The evaporator of a -80 °C freezer is a copper tube soldered flat along the outside of the steel chamber. It comes in four lengths, and this part joins them end to end.

- Tubes: 9.5 mm outside, 8.1 mm bore, butted together in line.
- Nothing may stand out beyond the tubes' outside, or they would lift off the chamber wall beside the joint.
- The same part joins the first length to a reducer with a socket of 8.1 mm bore, 10 mm deep.
- Contents: ethane at up to 12 bar, down to about -90 °C, and at room temperature when the freezer is off.
- The joints are buried in foam, where nobody can repair them.
- Four in each freezer, 8,000 a year.

A coupling over the outside would hold the tubes off the wall, so the joint is made from inside. The nipple is a piece of 8 mm copper tube, which leaves 0.1 mm in the 8.1 mm bore for the braze to creep into.

It is 20 mm long, 10 mm in each side, which also fills the reducer's socket. Between two tubes nothing on the plain nipple stops it at half its length, and it could slide unseen into one of them. So it is pushed 10 mm into the first tube, and a light centre-punch dent in that tube, 5 mm from its end and on the side away from the chamber, holds it there until it is brazed. At 12 bar the gas pushes the ends apart with 1.2 x 51.5 = 62 N. The brazed face on each side is 3.14 x 8 x 10 = 251 mm², so it carries only 0.25 MPa. The length is there for tightness, as the joint cannot be reached again.

Copper shrinks exactly as the tubes do, so cooling to -90 °C does not strain the braze. The wall is 0.75 mm and the bore 6.5 mm; the ethane passes this narrower place for only 20 mm. The part is sawn from stock tube and needs no other shaping.

The part in CadQuery (millimetres):

```python
"""Nipple. Joins two lengths of evaporator from inside, so that both lie on the liner."""

import cadquery as cq

SOCKET = 10
SUCTION = 8
TUBE_WALL = {SUCTION: 0.75}

d = SUCTION
bore = SUCTION - 2 * TUBE_WALL[SUCTION]
length = 2 * SOCKET

result = cq.Workplane("XY").circle(d / 2).circle(bore / 2).extrude(length)
```
